A hose conduit ends on the tilting housing of a robot's wrist and has to be held clear of it. The part lies on the housing's flat gear cover and shares two of its M6 screws, 166 mm ahead of the bend axis and 66 mm to either side of the centre line. Two bought clips hold the 43 mm conduit, each by one M6 screw, on a plane square to the cover, 102 mm ahead of the bend axis. The first screw is 95 mm above the cover and 30 mm to one side, the second 24 mm above and 133 mm to the same side. The conduit pulls with up to 100 N at its axis, about 122 mm above the cover. 400 a year.

Both clips sit on one plane square to the cover, so a single bent sheet does the job. I use 4.76 mm mild steel, thick enough to tap M6 straight into it without loose nuts.

The foot is 83 mm wide and 225 mm long, which takes in both cover screws and reaches out to the second clip. Only the first clip needs height. There the sheet stands up 112 mm as a post 32 mm wide. Beside it the edge is cut down to 42 mm on the second clip's side and 28 mm on the other.

The post is the weak place. Near its foot, 50 mm above the cover, the conduit's pull gives 100 N × 72 mm = 7.2 N m, or 57 MPa, a quarter of the yield strength. The inner corners are rounded to 15 mm so that stress doesn't gather there. It is painted black.

The model, in FreeCAD:

```python
"""Hose mast."""

import math
import FreeCAD as App
import Part
from FreeCAD import Vector

X, Y, Z = Vector(1, 0, 0), Vector(0, 1, 0), Vector(0, 0, 1)
CLEAR = {4: 4.5, 5: 5.5, 6: 6.6, 8: 9, 10: 11, 12: 13.5, 16: 17.5, 20: 22}
COVER_SCREWS = [(-89, 0), (-45, 77), (-45, -77), (60, 84), (60, -84), (166, 66), (166, -66)]
BRACKET_T = 4.76
BRACKET_R = 5
MAST_X, MAST_Z, MAST_H = (97, 180), (-145, 80), 112
MAST_NOTCHES = [(-170, -46, 70, 15), (-14, 105, 84, 15)]
MAST_CLIPS = {"mast": (-30, MAST_X[0] + BRACKET_T, 95), "conduit end": (-133, MAST_X[0] + BRACKET_T, 24)}


def hole(at, way, d):
    """A hole through the sheet, from the face at the point."""
    return Part.makeCylinder(d / 2, BRACKET_T + 2, Vector(*at) + way, -way)


def angle_sheet(length, heel, toe, leg, t, r, notches=()):
    """A sheet from toe to heel, where it is bent up. notches: (from, to, depth, corner) in the leg's edge."""
    x = length[0]
    y, z = heel + t + r, t + r  # centre of the bend
    outer, inner = (r + t) * math.sqrt(0.5), r * math.sqrt(0.5)
    a, b = Vector(x, heel, z), Vector(x, y, 0)
    c, d = Vector(x, toe, 0), Vector(x, toe, t)
    e, f = Vector(x, y, t), Vector(x, heel + t, z)
    g, h = Vector(x, heel + t, leg), Vector(x, heel, leg)
    outline = Part.Wire([
        Part.Arc(a, Vector(x, y - outer, z - outer), b).toShape(),
        Part.LineSegment(b, c).toShape(),
        Part.LineSegment(c, d).toShape(),
        Part.LineSegment(d, e).toShape(),
        Part.Arc(e, Vector(x, y - inner, z - inner), f).toShape(),
        Part.LineSegment(f, g).toShape(),
        Part.LineSegment(g, h).toShape(),
        Part.LineSegment(h, a).toShape(),
    ])
    sheet = Part.Face(outline).extrude(X * (length[1] - length[0]))
    for start, end, depth, corner in notches:
        notch = Part.makeBox(end - start, toe - heel + 2, leg + depth, Vector(start, heel - 1, leg - depth))
        notch = notch.makeFillet(corner, [edge for edge in notch.Edges if edge.BoundBox.YLength > 1])
        sheet = sheet.cut(notch)
    return sheet


MAST_TAPS = [hole(at, Y, 6) for at in MAST_CLIPS.values()]
MAST_HOLES = [hole((z, x, BRACKET_T), Z, CLEAR[6]) for x, z in COVER_SCREWS if x > MAST_X[0]]
blank = angle_sheet(MAST_Z, *MAST_X, MAST_H, BRACKET_T, BRACKET_R, MAST_NOTCHES)
holes = [*MAST_HOLES, *MAST_TAPS]

result = blank.cut(holes)
Part.show(result)
```
